Needed: 200,000 wheels a year for a pushed toy crawler, four to a model.

The wheel turns on a plain steel bolt, 3.97 mm over its thread, which is also the datum axis. Between the frame strip on one side and a spacer on the other there is 13.7 mm. A rubber belt wraps half round it. The belt's inside has a radius of 13.5 mm there and carries a central rib, 4.4 mm wide at its base, 2.6 mm at its tip and 1.2 mm high. The wheel must keep the belt from walking off sideways.

With a hand leaning on the model, a wheel may carry 35 N. It turns slowly, dry, indoors. Its outer face is partly in view.

Light load, slow turning and a visible face suit a moulded ABS wheel running straight on the bolt. The mean pressure in the bore is only 35 / (3.97 × 13.4) = 0.7 MPa, so it needs no bush.

The wheel is 27.0 mm in diameter to match the belt, and 13.4 mm wide, which leaves 0.15 mm of play on each side. A groove 5.0 mm wide at the mouth, 3.0 mm at the root and 1.4 mm deep takes the belt's rib with a little room all round. Two slides form it.

A solid wheel would sink and cool slowly. Both faces are therefore recessed to a 2.6 mm web between an 8.4 mm hub and the rim, with small radii where they meet. The hub keeps the full width, so its long bore lets the wheel tilt on its bolt by 1.6° at most. The 4.2 mm bore widens slightly from the middle to both faces for draft.

The part in build123d (millimetres):

```python
"""Track wheel."""

import math
from build123d import *

HOLE = 4.2
BORE_DRAFT = 0.6
WHEEL_D, WHEEL_W, WHEEL_HUB_D, WHEEL_RECESS_D, WHEEL_WEB = 27.0, 13.4, 8.4, 19.0, 2.6
GROOVE_W, GROOVE_ROOT_W, GROOVE_DEPTH = 5.0, 3.0, 1.4  # takes the track's rib
BORE_SLOPE = math.tan(math.radians(BORE_DRAFT))
BLEND = 0.6  # where a web meets a hub or a rim


def turned(*half_section, mirrored=False):
    """A section of (radius, z) or (radius, z, blend) to revolve about z; mirrored adds its image below z = 0."""
    corners = [*half_section, *((r, -z, *blend) for r, z, *blend in half_section[::-1] if z and mirrored)]
    with BuildSketch(Plane.XZ) as section:
        Polygon(*(corner[:2] for corner in corners), align=None)
        for r, z, blend in (corner for corner in corners if len(corner) == 3):
            fillet(section.vertices().sort_by_distance((r, z, 0))[0], blend)
    return section.sketch


half, rim, hub, recess = WHEEL_W / 2, WHEEL_D / 2, WHEEL_HUB_D / 2, WHEEL_RECESS_D / 2
with BuildPart() as part:
    revolve(turned((HOLE / 2, 0), (HOLE / 2 + half * BORE_SLOPE, half), (hub - 0.2, half), (hub, WHEEL_WEB / 2, BLEND), (recess - 0.4, WHEEL_WEB / 2, BLEND),
                   (recess, half - 0.8), (recess + 0.8, half), (rim, half), (rim, GROOVE_W / 2), (rim - GROOVE_DEPTH, GROOVE_ROOT_W / 2), mirrored=True), Axis.Z)

result = part.part
```
